A sheet-metal tower, 490 mm high, stands on the desk of a laboratory trolley. Its front fixings cannot be reached once it is in place, so two catches on the desk must hold it there as it slides home. Two screws, 180 mm behind them, then secure it. Design the catch.

- It is fixed to the cabinet's top plate, 1.9 mm steel with a 10.2 mm hole.
- Desk layers above the plate are 8.4 mm thick, with a 20 mm hole that is later filled with sealant.
- The tower's foot is 1.21 mm sheet. Its underside must rest 9.05 mm above the plate.
- The foot has a keyhole: a 15 mm round hole, then a slot 8 mm wide; the tower slides 12 mm.
- Worst load: a 206 N push at the tower's top, which lifts the front.
- Powder coated surroundings, wet cleaning.
- Needed: 400 a year.

The push gives 206 x 490 / 180 = 561 N of lift, or 280 N on each catch. A mushroom-headed stud takes that easily: its 6 mm neck sees 10 MPa.

It is turned from S235, which welds to the plate. A spigot, 10 mm in diameter and 4 mm long, goes through the plate's hole and stands 2.1 mm out below for the weld. The 16 mm body rests on the plate and forms the seat, 9.05 mm up. It leaves 2 mm all round in the desk's hole for sealant.

The neck is 1.8 mm long, so the 1.21 mm foot slides under the head with 0.6 mm to spare before coating. The head is 13 mm across: it drops through the round hole with 1 mm all round, and overlaps the slot by 2.5 mm at each side. Its upper edge has a 1 mm chamfer, which helps it find the hole. The catch is powder coated with the cabinet.

The part in FreeCAD (millimetres):

```python
"""Tower hook. A desk boss with a mushroom head, for a keyhole in the tower's foot."""

import FreeCAD as App
import Part
from FreeCAD import Vector

DECK_T = 6.35
SKIN_WALL = 3.4
DESK_TOP = 756
WORKTOP_T = 3
GLUE_LINE = 1
TOP_Z = DESK_TOP - WORKTOP_T - SKIN_WALL - 2 * GLUE_LINE
DECK_Z = 763
TOWER_Z = DECK_Z - DECK_T
HOOK_NECK = (6, 1.8)
HOOK_HEAD = (13, 2.5)
DESK_BOSS = (16, TOWER_Z - TOP_Z, 10, 4, 5)


def turned(profile):
    """Revolves a half section (r, z) about z."""
    points = [Vector(r, 0, z) for r, z in profile]
    half = Part.Face(Part.makePolygon(points + points[:1]))
    return half.revolve(Vector(0, 0, 0), Vector(0, 0, 1), 360)


boss_d, seat, spigot_d, spigot_l, _ = DESK_BOSS
neck, head, under = HOOK_NECK[0] / 2, HOOK_HEAD[0] / 2, seat + HOOK_NECK[1]
top = under + HOOK_HEAD[1]
hook = turned([(0, -spigot_l), (spigot_d / 2 - 0.5, -spigot_l), (spigot_d / 2, 0.5 - spigot_l), (spigot_d / 2, 0), (boss_d / 2, 0), (boss_d / 2, seat),
               (neck, seat), (neck, under), (head, under), (head, top - 1), (head - 1, top), (0, top)])

result = hook
Part.show(result)
```
